Under a small quadcopter, one plate at each side holds the battery strap and keeps the base tight against the cage. Heights are from the base's underside, y from the frame's middle.

- The base is 3 mm thick, with sheet scatter of about 0.1 mm. Slots 2.1 mm wide run through it from |y| 21.05 outward. Between them it offers a bearing face over this plate at |y| 7 to 20.
- M2 screws at y ±23.5 enter 2.2 mm holes in the cage at height 9.65. They can take 2 mm of this plate under their heads.
- The cage's feet rest on top of the base. No rattle is allowed, and there are no other screws.
- A strap up to 20 x 2 mm passes between this plate and the base, centred on y 0, and turns round the plate's outer face.
- Strap loads at mid-length: 3 N down, 20 N inward.
- Reach no more than 10 mm below the base.
- 800 a year.

With only two screws, the plate itself must clamp, so it is a leaf spring, routed from 2 mm glass-epoxy laminate, which fits the slots with 0.05 mm a side.

A skid 4 mm deep runs below the base. Ears 4.8 mm wide rise through the slots to the screws. Two pads, 22 mm apart, press on the base and leave a 3 mm high gap for the strap. The whole reaches 7 mm down.

The pads stand 0.05 mm high, and the ear holes lie at 9.35 mm, 0.3 mm below the cage's. Hole play takes 0.2 mm of that, so the screws bend the skid by 0.15 mm. Sheet scatter could take most of that, so each lot's pads are cut to measure.

Over a 20 mm strap the inward pull gives 20 x (47/4 - 20/8) / 2.6 = 71 MPa. In a phenolic sheet, spring and lift would bring it near 90 MPa. Paper and cotton phenolics break at about 100 to 135 MPa in bending, which is too little reserve under a strap that stays tight. So the sheet is glass-epoxy, which breaks at about 340 MPa; its stiffer spring brings the total to about 115 MPa, to be tested. Each plate weighs about 1.2 g, 0.3 g more than in phenolic. A 0.3 mm chamfer eases the strap round the outer edges.

CAD program (build123d, mm):

```python
"""Battery plate. Lying flat: x is the frame's y, y is the height above the skid's underside, the inner face is on z = 0.

The base's underside, from which the brief gives heights, is at y = 7.
"""

import math
from build123d import *

BASE_T = 3
BATTERY_T = 2  # glass-epoxy laminate; phenolic has too little reserve under a tight strap
EDGE = 0.3  # chamfer of the routed edges
M2_HOLE = 2.2  # close clearance for M2
SCREW_Y = 23.5
SCREW_H = 6.5  # above the base's top, midway between the ear's hole and the cage's
EAR_R = 2.4
EAR_ROOT_R = 2.5
SKID_H = 4
SKID_END = 20.5
SKID_RISE = 5.5
SKID_R = 4
STRAP_W, STRAP_GAP = 22, 3  # passes a battery strap of up to 20 x 2 between the pads
PAD_W, PAD_ROOT_R, PAD_LIP_R = 3, 1.2, 0.5
NIP = 0.05  # the pads stand so much too high for the measured sheet of the base
DRAW = 0.3  # the ear's hole lies so much lower than the foot's, and the screw's point draws them together
KEEL = SKID_H + STRAP_GAP  # depth under the base
BASE_TOP = KEEL + BASE_T
SCREW_Z = BASE_TOP + SCREW_H
EAR_Y = SCREW_Y - EAR_R
PAD_Y = (STRAP_W + PAD_W) / 2


def corners(sketch, x, y):
    """The corner of a sketch at about (x, y), and its mirror images in both axes."""
    near = min(sketch.vertices(), key=lambda v: math.hypot(v.X - x, v.Y - y))
    return [v for v in sketch.vertices() if math.hypot(abs(v.X) - abs(near.X), abs(v.Y) - abs(near.Y)) < 1e-3]


EAR_Z = SCREW_Z - DRAW / 2
BATTERY_HOLES = [(SCREW_Y, EAR_Z), (-SCREW_Y, EAR_Z)]


def battery_sketch():
    """A skid under the base, with an ear at each end and a pad at each side of the strap."""
    end = SCREW_Y + EAR_R
    with BuildSketch() as skid:
        with BuildLine():
            Polyline((0, 0), (SKID_END, 0), (end, SKID_RISE), (end, EAR_Z))
            CenterArc((SCREW_Y, EAR_Z), EAR_R, 0, 180)
            Polyline((EAR_Y, EAR_Z), (EAR_Y, SKID_H), (0, SKID_H))
            mirror(about=Plane.YZ)
        make_face()
        with Locations((PAD_Y, SKID_H), (-PAD_Y, SKID_H)):
            Rectangle(PAD_W, STRAP_GAP + NIP, align=(Align.CENTER, Align.MIN))
        fillet(corners(skid, SKID_END, 0) + corners(skid, end, SKID_RISE), SKID_R)
        fillet(corners(skid, EAR_Y, SKID_H), EAR_ROOT_R)
        for flank in (PAD_Y - PAD_W / 2, PAD_Y + PAD_W / 2):
            fillet(corners(skid, flank, SKID_H), PAD_ROOT_R)
            fillet(corners(skid, flank, KEEL + NIP), PAD_LIP_R)
    return skid.sketch


outline = battery_sketch()
with BuildPart() as plate:
    extrude(outline, amount=BATTERY_T, dir=(0, 0, 1))
    chamfer(plate.faces().sort_by(Axis.Z)[-1].edges(), EDGE)  # the strap turns round this face
    with Locations(Plane.XY.offset(BATTERY_T)):
        with Locations(*BATTERY_HOLES):
            Hole(M2_HOLE / 2)

result = plate.part
```
